The elevator on a drone's left front wing needs its top surface, which must carry the wing's shape on without a step. The hinge axis is the datum. It is 467 mm long, and the trailing edge lies 37 to 44 mm behind it. The wing's fixed skin, 1.2 mm thick, ends 10 mm ahead of the axis, with its outer face about 10 mm above it. The elevator's own spar starts 3 mm behind the axis, with ribs behind that and a lower skin that meets this one at the trailing edge. The surface turns 20° each way and carries about 12 N of air load in rain. 60 are needed a year.

The difficult place is the gap at the hinge. If the skin began behind the axis, there would be an open trough across the wing. So it reaches about 8.5 mm ahead of the axis and meets the fixed skin flush, in a gap of about 1.5 mm.

That gap comes from the turning circle. At both ends of the elevator the fixed skin's underside is 9.1 mm above the axis at 10 mm ahead, a radius of 13.5 mm. This skin's front edge must stay 0.4 mm inside it, at 13.1 mm. Trimmed to that, it dips under the fixed edge when the elevator turns up.

I form it from 1.2 mm polycarbonate over the wing's own tool, so both surfaces have the same curve and no further tool is needed. Then it is routed, bevelled inside along the trailing edge, 1 mm wide and 0.2 mm deep, to lie flat on the lower skin, and painted. With 12 N to carry, the sheet needs no stiffening beyond the spar and ribs it is bonded to.

The model, in CadQuery:

```python
"""Left elevator upper skin, in the wing's frame: x along the span, y aft, z up from the chord plane.

The hinge axis runs from (492, 365, 2.5) to (934, 215, 2.5).
"""

import math
import cadquery as cq

WING_WALL = 1.2
RIM = 0.09  # half the glue line between two skins
THICKEST = 0.35  # of the chord
TRAILING = 1.1  # half the thickness of a trailing edge
ROWS = ((100, 128, 985, 146), (200, 153, 820, 112), (300, 161, 619, 79), (400, 153, 464, 54), (520, 133, 396, 43), (700, 90, 338, 39), (1042, 8, 226, 35), (1400, -77, 108, 30), (1710, -151, 8, 26))
ABOVE = 0.62
FULLNESS = 2
INNER, OUTER, HINGE_Z = (492, 365), (934, 215), 2.5
LIP, LIP_PLAY = 10, 0.4  # how far ahead of the hinge line the lip ends, and the room under it


def along(rows, at):
    """The columns of rows at a value of the first, on curves that never overshoot."""
    k = min(max(sum(r[0] <= at for r in rows) - 1, 0), len(rows) - 2)
    step = rows[k + 1][0] - rows[k][0]
    t = (at - rows[k][0]) / step

    def slope(j, i):
        spans = [(rows[m + 1][0] - rows[m][0], rows[m + 1][i] - rows[m][i]) for m in (max(j - 1, 0), min(j, len(rows) - 2))]
        (h0, p), (h1, q) = [(h, rise / h) for h, rise in spans]
        return 3 * (h0 + h1) / ((h0 + 2 * h1) / p + (2 * h0 + h1) / q) if p * q > 0 else 0

    return [(1 + 2 * t) * (1 - t) ** 2 * rows[k][i] + t * (1 - t) ** 2 * step * slope(k, i) + t * t * (3 - 2 * t) * rows[k + 1][i] + t * t * (t - 1) * step * slope(k + 1, i) for i in range(1, len(rows[0]))]


def aerofoil(u, high):
    """Height over the chord plane at u of the chord."""
    if u < THICKEST:
        return high * (1 - (1 - max(u, 0) / THICKEST) ** FULLNESS) ** (1 / FULLNESS)
    s = (u - THICKEST) / (1 - THICKEST)
    return TRAILING + (high - TRAILING) * (1 - 1.5 * s * s + 0.5 * s ** 3)


def wing_z(x, y, inset=0):
    """z of the upper surface in the wing's frame, moved in by inset."""
    def high(x, y):
        le, te, thick = along(ROWS, x)
        return aerofoil((y - le) / (te - le), thick * ABOVE)

    if not inset:
        return high(x, y)
    downhill = complex(high(x - 0.05, y) - high(x + 0.05, y), high(x, y - 0.05) - high(x, y + 0.05))
    rim = [(inset * math.sin(a) * downhill / (abs(downhill) or 1), inset * math.cos(a)) for a in steps(0, 1.5, 10)]
    return min(high(x + way.real, y + way.imag) - drop for way, drop in rim)


def crossing(is_past, low, high):
    """Where is_past turns true between low and high."""
    for _ in range(24):
        low, high = (low, (low + high) / 2) if is_past((low + high) / 2) else ((low + high) / 2, high)
    return high


def steps(first, last, count):
    return [first + (last - first) * k / count for k in range(count + 1)]


def stations(rows, count=48):
    """Places for a loft's sections, closer where the rows change fast."""
    fine = [(at, *(1.5 * size for size in along(rows, at))) for at in steps(rows[0][0], rows[-1][0], 1200)]
    run = [0]
    for a, b in zip(fine, fine[1:]):
        run.append(run[-1] + math.dist(a, b))
    spots = [(min(sum(r <= s for r in run), len(run) - 1), s) for s in steps(0, run[-1], count)]
    return [fine[k][0] - (fine[k][0] - fine[k - 1][0]) * (run[k] - s) / (run[k] - run[k - 1]) for k, s in spots]


def chord_shares():
    return [(1 - math.cos(s * math.pi / 2)) ** (FULLNESS / 2) for s in steps(0, 1, 14)]


def wing_run(x, inset=0):
    """Points (y, z) of the wing's surface at x, from the leading to the trailing edge."""
    (le, te, _), before, after = (along(ROWS, x + dx) for dx in (0, -0.5, 0.5))
    last = crossing(lambda y: wing_z(x, y, inset) < RIM, (le + te) / 2, te) if inset else te + 2  # the trailing edge is trimmed afterwards
    first = le + inset * math.hypot(1, after[0] - before[0])
    ys = [first + u * (last - first) for u in chord_shares()]
    return [(first, RIM), *((y, wing_z(x, y, inset)) for y in ys[1:-1]), (last, RIM if inset else wing_z(x, last))]


def wing_section(x):
    outside = wing_run(x)
    inside = wing_run(x, WING_WALL)[::-1]
    return (
        cq.Workplane("YZ", origin=(x, 0, 0))
        .spline(outside, parameters=list(range(len(outside))))
        .lineTo(outside[-1][0], RIM)
        .lineTo(*inside[0])
        .spline(inside, parameters=list(range(len(inside))))
        .close()
        .val()
    )


def wing_shell():
    """The whole upper skin of the wing, before it is trimmed."""
    return cq.Workplane(obj=cq.Solid.makeLoft([wing_section(x) for x in stations(ROWS)]))


def hinge_y(x, aft):
    """y at x of a line that runs so far aft of the hinge line."""
    (x0, y0), (x1, y1) = INNER, OUTER
    return y0 + ((x - x0) * (y1 - y0) + aft * math.dist(INNER, OUTER)) / (x1 - x0)


def hinge_gap(at):
    """The gap at an end, just so wide that the surface's skin clears the fixed skin's lip."""
    def radius(ahead, inset):
        return math.hypot(ahead, wing_z(at, hinge_y(at, -ahead), inset) - HINGE_Z)

    return round(crossing(lambda gap: radius(LIP - gap, 0) < radius(LIP, WING_WALL) - LIP_PLAY, 0, LIP), 1)


def trailing_run(first, last):
    return [(x, along(ROWS, x)[1]) for x in steps(first, last, max(round(abs(last - first) / 22), 3))]


def surface_skin():
    """A control surface's skin carries the wing's shape on."""
    x0, x1 = INNER[0], OUTER[0]
    trailing = trailing_run(x0, x1)
    plan = (
        cq.Workplane("XY", origin=(0, 0, -150))
        .spline(trailing, parameters=list(range(len(trailing))))
        .lineTo(x1, hinge_y(x1, hinge_gap(x1) - LIP))
        .lineTo(x0, hinge_y(x0, hinge_gap(x0) - LIP))
        .close()
        .extrude(300)
    )
    return wing_shell().intersect(plan)


result = surface_skin()
```
